A cable's braid must stay connected to a plug's metal shell, whatever the cable's size. This part presses on the braid and carries the connection.

Zero is the roof's underside; x from the cable's axis, y back from the plug's tip, in mm.
- Braid: 5 to 7.2 across, resting in a cradle whose lowest line is 7.75 below the roof.
- Force on it: at least 0.5 N at every size.
- Fixing: two studs of 1.0 diameter under the roof, at x -4.0, y 33.2 and 36.6, to be riveted over.
- Room: 11.6 between the side walls, y 30.5 to 38.5. From 3.45 below the roof downward, the cable trough's walls leave 10.1.
- The cable comes up from below as the plug is closed.
- Up to 60 °C for years; 300,000 a year.

A 2.2 range of braid needs a soft spring with long travel in a low space. One strip folded back on itself gives that: its foot is riveted at one side, a 7.0 span slopes across the shell, and a 4.8 leaf returns to end over the cable's middle.

Free, the leaf hangs 3.5 below the roof, so 7.75 - 3.5 = 4.25 is left above the cradle. A 5.0 braid lifts it 0.75. A 7.2 braid lifts it 2.95 and leaves 0.55 for the folded strip.

Extra-hard 301 stainless, 0.12 thick, suits such bending and does not creep at 60 °C. The 6.8 width spreads contact along the braid. The root bends on a radius of 5, so it rolls onto the roof instead of kinking; the curl's 0.65 is over five thicknesses.

It is pierced, blanked and formed on a multi-slide. The two 1.15 holes lie in the flat foot, clear of bends. Force at 5.0 and set at 7.2 are to be tested.

The model, in FreeCAD:

```python
"""Shield spring. Its foot lies under z = 0 on one side; the strip slopes away across the shell and curls back as a leaf over the cable."""

import math

import FreeCAD as App
import Part
from FreeCAD import Vector

STUDS = [(-4.0, 33.2), (-4.0, 36.6)]
STUD_D = 1.0
SPRING_T, SPRING_Y0, SPRING_Y1, RIVET_HOLE = 0.12, 31.5, 38.3, STUD_D + 0.15
FOOT_X0, FOOT_X1, DIP, DIP_R, SPAN_L, CURL, CURL_R, LEAF_L = -5.5, -3.1, 15, 5.0, 7.0, 165, 0.65, 4.8


def bend_point(centre, radius, angle, along=0):
    """Point on a bend, angle degrees clockwise from its top, then a length along the tangent."""
    a = math.radians(angle)
    return centre + Vector(
        radius * math.sin(a) + along * math.cos(a),
        0,
        radius * math.cos(a) - along * math.sin(a),
    )


def line(start, end):
    return Part.LineSegment(start, end).toShape()


def bend(centre, radius, start, end):
    """Arc on a bend between two angles."""
    return Part.Arc(
        bend_point(centre, radius, start),
        bend_point(centre, radius, (start + end) / 2),
        bend_point(centre, radius, end),
    ).toShape()


dip_centre = Vector(FOOT_X1, SPRING_Y0, -SPRING_T - DIP_R)
curl_centre = bend_point(dip_centre, DIP_R - CURL_R, DIP, SPAN_L)
dip_outer, curl_outer = DIP_R + SPRING_T, CURL_R + SPRING_T
leaf_angle = DIP + CURL

foot_top = Vector(FOOT_X0, SPRING_Y0, 0)
foot_bottom = Vector(FOOT_X0, SPRING_Y0, -SPRING_T)
tip_outer = bend_point(curl_centre, curl_outer, leaf_angle, LEAF_L)
tip_inner = bend_point(curl_centre, CURL_R, leaf_angle, LEAF_L)

profile = Part.Wire([
    # outer side, from the foot to the tip of the leaf
    line(foot_top, bend_point(dip_centre, dip_outer, 0)),
    bend(dip_centre, dip_outer, 0, DIP),
    line(bend_point(dip_centre, dip_outer, DIP), bend_point(curl_centre, curl_outer, DIP)),
    bend(curl_centre, curl_outer, DIP, leaf_angle),
    line(bend_point(curl_centre, curl_outer, leaf_angle), tip_outer),
    # inner side, back to the foot
    line(tip_outer, tip_inner),
    line(tip_inner, bend_point(curl_centre, CURL_R, leaf_angle)),
    bend(curl_centre, CURL_R, leaf_angle, DIP),
    line(bend_point(curl_centre, CURL_R, DIP), bend_point(dip_centre, DIP_R, DIP)),
    bend(dip_centre, DIP_R, DIP, 0),
    line(bend_point(dip_centre, DIP_R, 0), foot_bottom),
    line(foot_bottom, foot_top),
])
spring = Part.Face(profile).extrude(Vector(0, SPRING_Y1 - SPRING_Y0, 0))

rivet_holes = [
    Part.makeCylinder(RIVET_HOLE / 2, 4 * SPRING_T, Vector(x, y, -2 * SPRING_T)) for x, y in STUDS
]

result = spring.cut(rivet_holes)
Part.show(result)
```
